This part carries the fixed internal teeth of a 50:1 strain wave gear and houses its input end; heights are from the output face, and 1,500 are needed a year. Its teeth mesh with a 100-tooth flexing gear (module 0.9, 25°, profile shift -1.2, teeth thinned by a further 0.38 mm, tips 88.1 mm, heights 37 to 45, paired with this part by size over pins so that the flanks are lightly preloaded) that a cam lifts or draws in by 0.56 to 0.80 mm a side, and they react 151 N m; an 85 mm bearing at 46 to 56 slides in from the inner end and passes 390 N to a 1.2 mm snap ring with 0.1 mm of play. It sits on a 109.98 mm ring whose face is at 18, round a 91 mm lip 1 mm high with a 1.5 mm O-ring, a 3 mm pin standing out 2.5 mm at radius 50 and 225°, twelve M4 bolts on 102 mm from 0°, and four M2.5 screws there from 15°, sunk under the customer's housing.

Fifty to one with 100 flexing teeth needs 102 fixed ones, since 100 / 2 = 50. Tips at 87.4 mm clear the drawn-in teeth by 0.2 mm a side, and roots at 90.1 mm clear the lifted ones by the same.

It is turned from tempered 42CrMo4 tube. The bearing seat, the 110 mm skirt and the joint face are ground in one holding, and the teeth are cut last from these, so mesh and bearing share an axis. A groove 1.6 mm wide lets the cutter run out.

The 85 mm seat has no shoulder: thrust goes to the snap ring and never to the teeth. The 87.4 mm tips pass over the bearing, which then finds a 0.3 mm lead-in. A gland 1.15 mm deep squeezes the O-ring by 23%. Counterbores 2.7 mm deep sink the 2.5 mm screw heads.

CAD program (CadQuery, mm):

```python
"""Circular spline. The front bearing's seat runs right through: its outer ring bears on the retaining ring only, and never on the teeth.
The seat is H7 and slides over that ring, which enters it by a lead-in at its inner end"""

from math import acos, cos, degrees, pi, radians, sin, tan
import cadquery as cq

EDGE = 0.3  # broken edges
SLIP = 0.02  # comes off a pilot, or goes onto the hole that a dowel slides in
FLANGE_D = 113
SKIRT_Z = 14
JOINT_Z = 18  # where it lies on the main outer ring
FLANGE_Z = 26.5
BODY_D = 96
BODY_R = 0.4
NOSE_D = 95.4
NOSE_Z = 46
MOUTH_Z = 58.5
CUP_ROOM_D = 90.4
FIXED_TEETH_Z, RUNOUT_Z, RUNOUT_WIDTH = 36.6, 45.4, 1.6  # the teeth, and the groove that their cutter runs out in
BOLT_CIRCLE, BOLTS, BOLT_HOLE = 102, 12, 4.5
FLANGE_SCREWS, FLANGE_SCREW_ANGLE = 4, 15
FLANGE_SCREW_HOLE = 2.9
COUNTERBORE_D, COUNTERBORE_DEPTH = 5, 2.7
GLAND_D = 95
GLAND_DEPTH = 1.15
MODULE, PRESSURE_ANGLE = 0.9, 25
FIXED_TEETH = 102
FIXED_SHIFT, FIXED_TIP_D, FIXED_ROOT_D = -1.77, 87.4, 90.1
FIXED_RELIEF = (0.25, 0.5)
ROOT_ROUND = 0.3  # the height of a root's arc
PILOT_D = 110
PLUG_ANGLE = 225
DOWEL_D = 3
PLUG_PIN_R = 50
DOWEL_DRILL, REAMER_ROOM = 2.8, 0.7
CLOCKING_DEPTH = 3
FRONT_D = 85
FRONT_WIDTH = 10
FRONT_Z = 46
RING_THICKNESS, GROOVE_D = 1.2, 86.5
AXIAL_PLAY = 0.1
GROOVE_Z = FRONT_Z + FRONT_WIDTH
GROOVE_WIDTH = RING_THICKNESS + AXIAL_PLAY
DRILL_POINT = 140
THREAD_MOUTH = 0.2  # a tapped hole's countersink is so much wider than its thread


def turned(*corners):
    """A turned piece, from (diameter, z) corners."""
    return cq.Workplane("XZ").polyline([(d / 2, z) for d, z in corners]).close().revolve(360, (0, 0), (0, 1))


def rims(piece, *corners):
    """The circular edges round the axis at these (diameter, z) corners."""
    return piece.edges("%CIRCLE").filter(
        lambda e: any(abs(2 * e.radius() - d) < 1e-3 and (e.Center() - cq.Vector(0, 0, z)).Length < 1e-3 for d, z in corners))


def polar(radius, angle):
    return radius * cos(radians(angle)), radius * sin(radians(angle))


def blind_hole(d, depth, drill, drill_depth):
    """A tapped or reamed hole from z = 0 down, with its countersink and the drilled hole beyond it."""
    point = drill / 2 / tan(radians(DRILL_POINT / 2))
    return turned((0, 0), (d + THREAD_MOUTH, 0), (d, -THREAD_MOUTH / 2), (d, -depth), (drill, -depth),
                  (drill, -drill_depth), (0, -drill_depth - point))


def dowel_hole(d, depth):
    return blind_hole(d, depth, DOWEL_DRILL, depth + REAMER_ROOM)


def involute(teeth, shift, d, thinning=0):
    """Half the angle that an outer gear's tooth, or an inner gear's gap, spans at this diameter."""
    pressure = radians(PRESSURE_ANGLE)
    at_base = (pi / 2 + 2 * shift * tan(pressure) - thinning / MODULE) / teeth + tan(pressure) - pressure
    roll = acos(MODULE * teeth * cos(pressure) / d)
    return degrees(at_base - tan(roll) + roll)


def tooth_gap(plane, half_angle, root_d, tip_d, relief):
    """The outline of a gap on +X: a round root, two flanks, and the rounding of the tips, which runs out into the air."""
    way, (depth, height) = 1 if tip_d > root_d else -1, relief
    foot_d, knee_d = root_d + 2 * way * ROOT_ROUND, tip_d - 2 * way * height
    foot, middle, knee = [polar(d / 2, half_angle(d)) for d in (foot_d, (foot_d + knee_d) / 2, knee_d)]
    tip = polar(tip_d / 2, half_angle(tip_d) + degrees(2 * depth / tip_d))
    flank = cq.Edge.makeThreePointArc(cq.Vector(*foot), cq.Vector(*middle), cq.Vector(*knee))
    rounding = cq.Edge.makeTangentArc(cq.Vector(*knee), flank.tangentAt(1), cq.Vector(*tip))
    bend = rounding.positionAt(0.5).toTuple()[:2]
    end = (cq.Vector(*tip) + rounding.tangentAt(1) * (height / 2)).toTuple()[:2]

    def across(point):
        return point[0], -point[1]

    return (
        plane.moveTo(*foot)
        .threePointArc(middle, knee)
        .threePointArc(bend, tip)
        .lineTo(*end)
        .lineTo(*across(end))
        .lineTo(*across(tip))
        .threePointArc(across(bend), across(knee))
        .threePointArc(across(middle), across(foot))
        .threePointArc((root_d / 2, 0), foot)
        .close()
    )


def fixed_gap():
    return tooth_gap(cq.Workplane("XY", origin=(0, 0, FIXED_TEETH_Z)), lambda d: involute(FIXED_TEETH, FIXED_SHIFT, d),
                     FIXED_ROOT_D, FIXED_TIP_D, FIXED_RELIEF).extrude(RUNOUT_Z - FIXED_TEETH_Z)


gland_z, seat_z, gap = JOINT_Z + GLAND_DEPTH, RUNOUT_Z + RUNOUT_WIDTH, fixed_gap().val()
pin_hole = dowel_hole(DOWEL_D + SLIP, CLOCKING_DEPTH)
spline = turned(
    (PILOT_D, SKIRT_Z), (FLANGE_D, SKIRT_Z), (FLANGE_D, FLANGE_Z), (BODY_D, FLANGE_Z), (BODY_D, NOSE_Z), (NOSE_D, NOSE_Z),
    (NOSE_D, MOUTH_Z), (FRONT_D, MOUTH_Z), (FRONT_D, seat_z), (CUP_ROOM_D, seat_z), (CUP_ROOM_D, RUNOUT_Z), (FIXED_TIP_D, RUNOUT_Z),
    (FIXED_TIP_D, FIXED_TEETH_Z), (CUP_ROOM_D, FIXED_TEETH_Z), (CUP_ROOM_D, gland_z), (GLAND_D, gland_z), (GLAND_D, JOINT_Z),
    (PILOT_D, JOINT_Z))
spline = rims(spline, (PILOT_D, SKIRT_Z), (FLANGE_D, SKIRT_Z), (FLANGE_D, FLANGE_Z), (NOSE_D, MOUTH_Z), (FRONT_D, MOUTH_Z),
              (CUP_ROOM_D, gland_z), (FIXED_TIP_D, FIXED_TEETH_Z), (FRONT_D, seat_z)).chamfer(EDGE)
spline = rims(spline, (BODY_D, FLANGE_Z)).fillet(BODY_R)
spline = spline.cut(cq.Workplane("XY", origin=(0, 0, GROOVE_Z)).circle(GROOVE_D / 2).extrude(GROOVE_WIDTH))
spline = spline.cut(
    cq.Workplane("XY", origin=(0, 0, JOINT_Z))
    .polarArray(BOLT_CIRCLE / 2, 0, 360, BOLTS)
    .circle(BOLT_HOLE / 2)
    .extrude(FLANGE_Z - JOINT_Z)
)
spline = (
    spline.copyWorkplane(cq.Workplane("XY", origin=(0, 0, FLANGE_Z)))
    .polarArray(BOLT_CIRCLE / 2, FLANGE_SCREW_ANGLE, 360, FLANGE_SCREWS)
    .cboreHole(FLANGE_SCREW_HOLE, COUNTERBORE_D, COUNTERBORE_DEPTH, FLANGE_Z - JOINT_Z)
)
spline = spline.cut(pin_hole.rotate((0, 0, 0), (1, 0, 0), 180).translate((*polar(PLUG_PIN_R, PLUG_ANGLE), JOINT_Z)))
gaps = cq.Workplane("XY").polarArray(0, 0, 360, FIXED_TEETH).eachpoint(lambda loc: gap.moved(loc))
spline = spline.cut(gaps)

result = spline
```
